When a toy excavator's bucket curls fully, the head of its push rod must land on something solid before the linkage nears dead centre. The landing place is on the bucket's top plate, whose outer face lies 6.5 mm below the line from the bucket's pivot to the rod's pin and runs from 2.5 mm in front of the pivot to 11.5 mm behind it, between two ears 8.4 mm apart. The rod's head, 7.5 mm thick, should be met 4 mm below that line and about 6.5 mm behind the pivot, with some 10 N. One per toy makes 20,000 a year.

From the plate at 6.5 mm to the contact at 4 mm is 2.5 mm, so a plain pad of 2.5 mm plywood, laser-cut and glued flat, stops the rod at the right angle. The load only presses it onto the plate, and the glue merely keeps it in place.

It is 8.2 mm wide, which drops between the ears with 0.2 mm to spare and covers the whole 7.5 mm head. At 11.5 mm long, and set flush with the plate's front edge, it ends 9 mm behind the pivot, 2.5 mm past the contact. The flush edge also shows the builder where to glue it. Corners of 0.5 mm radius help it in.

CAD program (build123d, mm):

```python
"""Bucket stop. Lies on the top plate between the ears, flush with its front edge; the clevis's head meets it at full curl."""

from build123d import *

T = 2.5  # plywood, all wooden pieces
PLAY = 0.2  # of a tab across its slot, for the sheet's thickness scatters
LEAD_IN = 0.5  # radius at a tab's tip
RUN = 0.25  # side play of one link in the next
EAR_IN = 1.5 * T + RUN + PLAY  # the bucket's ears lie beside its clevis, with room for three plates of the thickest sheet
STOP_L = 11.5  # the pad between the ears

with BuildPart() as stop:
    with BuildSketch():
        RectangleRounded(STOP_L, 2 * EAR_IN - PLAY, LEAD_IN)
    extrude(amount=T)

result = stop.part
```
